This web stands across the front of a mobile robot's chassis and passes the front castors' load into the floor plate. Datum: middle of its foot on the 8 mm plate, X across, Y up. The plate has slots for tenons 40 wide at X ±340. Two 5 mm side webs, also 171.5 high, cross it at X ±160. Castor pads 10 mm thick reach it with 40 mm tenons at X ±230, their tops at Y 70. Each pushes up with 1,000 N at most. A battery 280 wide and 140 high slides through the middle along the floor. A cover sheet rests on the top edge at Y 171.5, and the body allows ±395 in X. Two lugs 30 wide and 8 thick, welded to the front face at X ±330 and flush with the top edge, take the sheet's screws. All is welded, indoors; 150 a year.

Every neighbour meets this web at an edge, through a slot or on its flat face, so a flat laser-cut blank of 5 mm S235 does the job with no bending. It is 780 long. Two tenons, 6 deep, set it in the plate for welding and stay short of its underside.

The side webs must cross it, so slots 5.3 wide run from the foot to half height, and the webs drop into each other. The battery gets a portal 290 x 150, which leaves 5 mm each side and 10 above. A bridge 21.5 deep closes the top.

The pads' slots are 42 x 10.3 with their upper edge at Y 70, so that the castor's push bears on steel and not on weld. Windows of 150 x 60 lighten the flanks. They leave 14 mm over each slot: 1,000 N x 42/8 = 5,250 N mm on 163 mm³ is 32 MPa, low for this steel.

The part in build123d (millimetres):

```python
"""Cross beam."""

from build123d import *

SKIN = 1.5  # cover sheet on the top edge
PLATE_Z, PLATE_T = 24, 8
FLOOR_Z = PLATE_Z + PLATE_T
SKIRT_TOP = 205
WEB_T = 5
WEB_TOP = SKIRT_TOP - SKIN
WEB_PLAY = 0.3
FRAME_X = 160
BEAM_END = 390
TENON = (40, 6)
BEAM_TENONS = (-340, 340)
PORTAL = (290, 150)
CASTOR_X = 230
CASTOR_H = 92
PAD_T = 10
WEB_H = WEB_TOP - FLOOR_Z


def pad_slots(*places):
    """The load holds a castor pad's tenons against the upper edges of these slots."""
    with Locations(*[(x, CASTOR_H + PAD_T - FLOOR_Z) for x in places]):
        Rectangle(TENON[0] + 2, PAD_T + WEB_PLAY, align=(Align.CENTER, Align.MAX), mode=Mode.SUBTRACT)


def beam_plan():
    with BuildSketch() as plan:
        Rectangle(2 * BEAM_END, WEB_H, align=(Align.CENTER, Align.MIN))
        with Locations(*[(x, 0) for x in BEAM_TENONS]):
            Rectangle(TENON[0], 2 * TENON[1])
        with Locations((-FRAME_X, 0), (FRAME_X, 0)):
            Rectangle(WEB_T + WEB_PLAY, WEB_H, mode=Mode.SUBTRACT)
        RectangleRounded(PORTAL[0], 2 * PORTAL[1], 12, mode=Mode.SUBTRACT)  # way for the battery
    return plan.sketch


with BuildPart() as beam:
    with BuildSketch():
        add(beam_plan())
        with Locations((-275, 114), (275, 114)):
            RectangleRounded(150, 60, 15, mode=Mode.SUBTRACT)
        pad_slots(-CASTOR_X, CASTOR_X)
    extrude(amount=WEB_T)

result = beam.part
```
